The shaft of a 1.5 kW servo motor. z runs rearward from the motor's mounting face.
- Output: 22 h6, tip at z = -55, 47 mm usable, for an 8 x 7 x 36 key.
- Optional oil seal: 28 bore, z = -5.5 to -0.5.
- Front bearing 30 x 62 x 16 from z = 4, fitted from the front and fixed both ways.
- Rotor core: z = 31 to 91, bore 34, with a key tab 5.8 wide reaching in to 15.2 from the axis. It is pressed on from the rear.
- A ring 4 mm thick, bore 33.97, sits at each end of the core. The front one is recessed 0.5 mm on its front face, up to 52 across.
- Rear bearing 20 x 47 x 14 from z = 102.
- The shaft turns freely in the end shields' holes: 31 across from z = -0.5 to 1.5, and 15 across from z = 117.5 to 121.5.
- Encoder hub: 1:10 taper, 9.25 at z = 124, held by an M4 screw from the rear.
- Loads: 21.48 Nm peak, 490 N sideways at z = -31.5, 98 N endways.
- Make 20,000 a year.

Everything slides on from one end or the other, so the diameters climb from both ends to a single 38 mm shoulder. The front bearing stops against its front face at z = 20, and the core's first ring against its rear face at z = 27.5. A circlip groove 28.6 mm across holds the bearing from the front.

C45 bar is turned from both ends, the keyways are milled and the seats are ground. The bearing seats are 0.01 mm over size and the core's seat is 34.05 mm, a press fit. The core's keyway is 6 mm wide and open to the rear, so that the tabs can enter. Grinding the seats true to one another takes a centre in each end. A plain M4 thread would give the rear centre no seat, so the thread's mouth has a 60° countersink 6 mm across, in an end face of 7.55 mm. This leaves 6.8 mm of thread.

Strength is ample. Counting only the 18 mm circle under the output keyway, torque gives 19 MPa and the side load 13 MPa, or 35 MPa combined, about a tenth of yield. Shoulder roots have a radius of 0.4 mm, except the sharp one at the taper's large end, which carries only the encoder's hub.

CAD program (CadQuery, mm):

```python
"""Shaft."""

from math import radians, tan
import cadquery as cq

LEAD_IN = 0.5
FRONT_BEARING, FRONT_BEARING_Z = (30, 62, 16, 39.6), 4
REAR_BEARING, REAR_BEARING_Z = (20, 47, 14, 28.6), 102
FRONT_BEARING_END = FRONT_BEARING_Z + FRONT_BEARING[2]
CIRCLIP_GROOVE_D = 28.6
CIRCLIP_GROOVE_W = 1.6
TAP_DRILL = {3: 2.5, 4: 3.3, 6: 5}
DRILL_POINT = 140
SHAFT_THREAD = (4, 8.5, 11)
SHAFT_D, SHAFT_TIP, SHAFT_USABLE, SHAFT_CHAMFER, COLLAR_D = 21.99, -55, 47, 1, 28
KEY_W, KEY_H, KEY_L, KEY_FROM_TIP, KEYWAY_DEPTH, KEY_GRIP = 8, 7, 36, 3, 4, 0.02
JOURNAL_START, JOURNAL_GRIP, SHOULDER_D, REAR_SHOULDER_D, NECK_D = 0.3, 0.01, 38, 25, 14
CORE_SEAT_D, CORE_GRIP, SHOULDER_R, CENTRE_D, REAR_CENTRE_D = 34, 0.05, 0.4, 4, 6
TAPER_D, TAPER_START, TAPER_END, TAPER = 9.25, 124, 135, 1 / 10  # the encoder's 1:10 taper
STACK_FRONT = 31
STACK_L = 60
STACK_REAR = STACK_FRONT + STACK_L
CORE_WAY_W = 6
CORE_WAY_FLOOR = 15
BALANCE_T = 4
BALANCE_RECESS = 0.5


def revolved(points):
    """A round piece from the (radius, z) points of half its section."""
    return cq.Workplane("XZ").polyline(points).close().revolve(360, (0, 0, 0), (0, 1, 0))


def ring(inner_d, outer_d, z0, z1):
    return revolved([(inner_d / 2, z0), (outer_d / 2, z0), (outer_d / 2, z1), (inner_d / 2, z1)])


def tapped(size, tapped_depth, drilled_depth):
    """A blind hole from z = 0 down with the drill's point, and its thread at the major diameter."""
    r = TAP_DRILL[size] / 2
    return revolved([(0, 0), (size / 2, 0), (size / 2, -tapped_depth), (r, -tapped_depth), (r, -drilled_depth),
                     (0, -drilled_depth - r / tan(radians(DRILL_POINT / 2)))])


def centre(d, z, way):
    """A 60 degree centre hole with its mouth at z, running toward way."""
    return revolved([(0, z), (d / 2, z), (0, z + way * d / 2 / tan(radians(30)))])


def taper_d(z):
    return TAPER_D - (z - TAPER_START) * TAPER


SEAT_START, SEAT_END = STACK_FRONT - BALANCE_T + BALANCE_RECESS, STACK_REAR + BALANCE_T + 1
FRONT_STEPS = [(SHAFT_D, SHAFT_TIP + SHAFT_USABLE, SHAFT_CHAMFER), (COLLAR_D, JOURNAL_START, LEAD_IN),
               (FRONT_BEARING[0] + JOURNAL_GRIP, FRONT_BEARING_END, LEAD_IN), (SHOULDER_D, SEAT_START, LEAD_IN)]
REAR_STEPS = [(NECK_D, REAR_BEARING_Z + REAR_BEARING[2] + LEAD_IN, LEAD_IN), (REAR_BEARING[0] + JOURNAL_GRIP, REAR_BEARING_Z, LEAD_IN),
              (REAR_SHOULDER_D, SEAT_END, LEAD_IN), (CORE_SEAT_D + CORE_GRIP, SEAT_START, SHAFT_CHAMFER)]


def stepped(steps, z, way):
    """The outline over a row of steps that starts at z and runs toward way."""
    points = []
    for d, end, edge in steps:
        points += [(d / 2 - edge, z), (d / 2, z + way * edge), (d / 2, end)]
        z = end
    return points


SHAFT_FRONT_PATH = stepped(FRONT_STEPS, SHAFT_TIP, 1)
SHAFT_REAR_PATH = [(taper_d(TAPER_END) / 2 - 0.3, TAPER_END), (taper_d(TAPER_END - 0.3) / 2, TAPER_END - 0.3), (TAPER_D / 2, TAPER_START),
                   *stepped(REAR_STEPS, TAPER_START, -1)]
KEYWAY_FLOOR = round(SHAFT_D) / 2 - KEYWAY_DEPTH
KEY_SEAT = cq.Plane((KEYWAY_FLOOR, 0, SHAFT_TIP + KEY_FROM_TIP + KEY_L / 2), xDir=(0, 0, 1), normal=(1, 0, 0))
CORE_WAY_SEAT = cq.Plane((CORE_WAY_FLOOR, 0, (STACK_FRONT + SEAT_END) / 2), xDir=(0, 0, 1), normal=(1, 0, 0))


def is_root(edge):
    """Whether an edge is the inner corner at the foot of a shoulder."""
    return edge.geomType() == "CIRCLE" and any(
        abs(edge.radius() - d / 2) + abs(edge.Center().z - end) < 1e-3 for d, end, _ in FRONT_STEPS[:-1] + REAR_STEPS)


def make_shaft():
    outline = [(0, SHAFT_TIP), *SHAFT_FRONT_PATH, *reversed(SHAFT_REAR_PATH), (0, TAPER_END)]
    shaft = revolved(outline).edges().filter(is_root).fillet(SHOULDER_R)
    shaft = shaft.cut(ring(CIRCLIP_GROOVE_D, SHOULDER_D, FRONT_BEARING_Z - CIRCLIP_GROOVE_W, FRONT_BEARING_Z))
    # keyway
    shaft = shaft.cut(cq.Workplane(KEY_SEAT).slot2D(KEY_L - KEY_GRIP, KEY_W - KEY_GRIP).extrude(KEY_H))
    # keyway for the rotor laminations, open to the rear
    shaft = shaft.cut(cq.Workplane(CORE_WAY_SEAT).slot2D(SEAT_END - STACK_FRONT + CORE_WAY_W, CORE_WAY_W).extrude(KEY_H))
    # centre hole for grinding in the tip; in the other end the thread for the encoder's screw, its mouth sunk as the second centre
    return (
        shaft.cut(centre(CENTRE_D, SHAFT_TIP, 1))
        .cut(tapped(*SHAFT_THREAD).translate((0, 0, TAPER_END)))
        .cut(centre(REAR_CENTRE_D, TAPER_END, -1))
    )


result = make_shaft()
```
